Enclose the rear of an encoder against dust, and carry its cable. z runs rearward from the mounting face; angles start at the cable side. Sizes in mm.

- Flange: rim 50 in diameter up to z = 2.5, spigot 48.2 to 8.5, then 47.8 to 12.5. An O-ring of 1.5 cord sits at z = 10 in a groove 45.4 in diameter. Threads M2 at z = 7, at 60, 180 and 300 degrees.
- Contents: 47 across, up to z = 45.
- Cable fitting at z = 35, 0 degrees: an M8 shank with a flat 3.5 from its axis, facing the flange. It must not turn, and takes a 25 N pull.
- Space: 60 across; a guard stands at z = 55.

The fitting's screen connection must reach the flange through this part. Keep it light and cheap: 4,000 a year.

A cup this thin wastes most of a bar if turned, so it is deep-drawn from 1.2 mm sheet in 3003-H14 aluminium. The blank is over 100 mm across, more than twice the cup's diameter, which is too much for one draw; three stages do it. The inside corner radius is 2.4 mm, two walls.

Drawing alone doesn't make a seal face, so the mouth is bored: 48.3 mm over the spigot, then 47.9 mm over the O-ring, which squeezes it 0.25 mm. The wider mouth lets the screw holes pass the ring almost unloaded, and short ramps lead it in.

The edge starts at z = 2.6, 0.1 mm clear of the rim, so the three countersunk screws place the cover. The cable hole is a D of 8.1 mm with its flat at 3.55 mm, which stops the fitting turning. Only the outside is coated black; bare metal inside and in the countersinks carries the screen connection.

The model, in OpenSCAD:

```openscad
// Cover.

$fn = 192;

BODY_D = 50;
BODY_L = 50;
M8 = [8, 0.75];
M2_CLEAR = 2.4;
WALL = 1.2;  // sheet
BOTTOM_R = 2.4;  // inside radius
COVER_BORE = BODY_D - 2 * WALL;
SEAL_BORE = 47.9;  // bored after drawing, for the O-ring
SEAL_BORE_L = 10.5;
MOUTH_D = 48.3;  // wider, so that the screw holes pass the O-ring unsqueezed
MOUTH_L = 6;
MOUTH_LEAD_D = 48.7;  // a ramp leads the O-ring into each bore
RAMP_L = 0.6;
COVER_SCREW_Z = 7;
COVER_SINK_D = 3.5;
COVER_SCREW_ANGLES = [300, 60, 180];
CABLE_Z = 35;
SLEEVE_FLAT = 3.5;  // from the cable's axis
CABLE_HOLE = M8[0] + 0.1;  // a D, which keys the crimp sleeve
CABLE_HOLE_FLAT = SLEEVE_FLAT + 0.05;
RIM_L = 2.5;
MOUTH_Z = RIM_L + 0.1;  // the cover's edge stays clear: its countersunk screws place it
eps = 0.01;

// A place on a cylinder about the shaft, its z pointing outward.
module radial(radius, angle, z) {
    rotate([0, 0, angle]) translate([radius, 0, z]) rotate([0, 90, 0]) children();
}

// A round piece, from the [diameter, z] corners of its half section.
module turned(corners) {
    rotate_extrude() polygon([for (c = corners) [c[0] / 2, c[1]]]);
}

// A rounded upper corner, as [diameter, z] corners.
function rounded(d, z, r) =
    [for (a = [0:3:90]) [d - 2 * r * (1 - cos(a)), z - r * (1 - sin(a))]];

// A circle with a flat on its +x side.
module d_shape(d, flat) {
    difference() {
        circle(d = d);
        translate([flat, -d]) square(2 * d);
    }
}

// A countersunk hole, down from z = 0.
module countersunk_hole(d, sink_d, depth) {
    translate([0, 0, -depth]) cylinder(d = d, h = depth + eps);
    // 90 degree countersink
    rotate_extrude()
        polygon([[0, -sink_d / 2], [sink_d / 2, 0], [sink_d / 2, eps], [0, eps]]);
}

bore = [[0, -eps], [MOUTH_LEAD_D, -eps], [MOUTH_LEAD_D, 0], [MOUTH_D, RAMP_L],
        [MOUTH_D, MOUTH_L], [SEAL_BORE, MOUTH_L + RAMP_L],
        [SEAL_BORE, SEAL_BORE_L], [COVER_BORE, SEAL_BORE_L + RAMP_L]];

difference() {
    turned(concat(
        [[0, MOUTH_Z], [BODY_D, MOUTH_Z]],
        rounded(BODY_D, BODY_L, BOTTOM_R + WALL),
        [[0, BODY_L]]
    ));
    turned(concat(
        [for (c = bore) [c[0], MOUTH_Z + c[1]]],
        rounded(COVER_BORE, BODY_L - WALL, BOTTOM_R),
        [[0, BODY_L - WALL]]
    ));
    for (a = COVER_SCREW_ANGLES)
        radial(BODY_D / 2, a, COVER_SCREW_Z)
            countersunk_hole(M2_CLEAR, COVER_SINK_D, 2 * WALL);
    radial(BODY_D / 2, 0, CABLE_Z)
        translate([0, 0, -2 * WALL])
            linear_extrude(2 * WALL + eps)
                d_shape(CABLE_HOLE, CABLE_HOLE_FLAT);
}
```
